In every joint of a robot arm, the motor drive's transistors hang under a circuit board with no air flow. Their heat has to reach the brake's metal body below. Datum: the joint's axis, at the brake's rear face.

- Brake: 50 mm across in the smallest joint, with two M2.5 threads, 5.8 mm deep, on a 44 mm circle at 74° and 106°.
- Drive board: underside at 16.6 mm. The transistors are about 1 mm high and lie near the board's edge, 29 mm from the axis at 90°.
- A soft thermal pad, 24 × 7 × 2 mm, of 6 W/(m K), goes between. It works best squeezed by a fifth.
- Turning rings 34.5 mm across lie beside the block.
- The encoders' circuit board, fixed from 7 to 8.6 mm up, reaches round the block. Its notch is 24.8 mm wide, begins 17.7 mm from the axis, is open outward and has inner corners of 1 mm radius.
- Spacers 4.5 mm across flats stand on the 44 mm circle at 45° and 135°.
- Motor leads pass 32 mm from the axis.

Six per arm make 3,000 a year.

Squeezed by a fifth, the pad is 1.6 mm thick. With 1 mm of transistor, that puts the block's top at 16.6 − 1 − 1.6 = 14 mm.

A solid block of 6061-T6 conducts well enough: 0.014 / (167 × 0.000264) = 0.3 K/W, against 1.6 K/W for the pad. Fins or copper would gain little. It is milled, tumbled and anodised.

The block is 24 mm wide, like the pad, and clears the spacers by about 1 mm. It runs from 18 to 29 mm from the axis, so the turning rings pass 0.75 mm away and the leads have room outside. The encoders' board leaves it 0.4 mm at each side and 0.3 mm toward the axis, but under 0.1 mm at the notch's round corners, so tumbling has to blunt the block's upright edges. In the smallest joint it overhangs the brake's edge, which costs some contact there.

Two M2.5 screws hold it down. Their heads sink 7 mm into the block, so nothing stands up under the pad, and a 12 mm screw still enters the brake by 5 mm.

The part in CadQuery (millimetres):

```python
"""Heat block. It leads the heat of the drive's transistors down into the module's metal."""

import math
import cadquery as cq

CLEARANCE = {2: 2.4, 2.5: 2.9, 3: 3.4, 4: 4.5, 5: 5.5, 6: 6.6, 8: 9}
BOARD_PCD = 44
HEAT_W, HEAT_FROM, HEAT_TO, HEAT_H, HEAT_SCREW_ANGLES, HEAT_GRIP = 24, 18, 29, 14, (74, 106), 7


def around(pcd, angles):
    return [(pcd / 2 * math.cos(math.radians(a)), pcd / 2 * math.sin(math.radians(a))) for a in angles]


block = (
    cq.Workplane("XY", origin=(0, HEAT_FROM, 0))
    .box(HEAT_W, HEAT_TO - HEAT_FROM, HEAT_H, centered=(True, False, False))
    .faces(">Z")
    .workplane(origin=(0, 0, 0))
    .pushPoints(around(BOARD_PCD, HEAT_SCREW_ANGLES))
    .cboreHole(CLEARANCE[2.5], 4.8, HEAT_H - HEAT_GRIP)
)

result = block
```
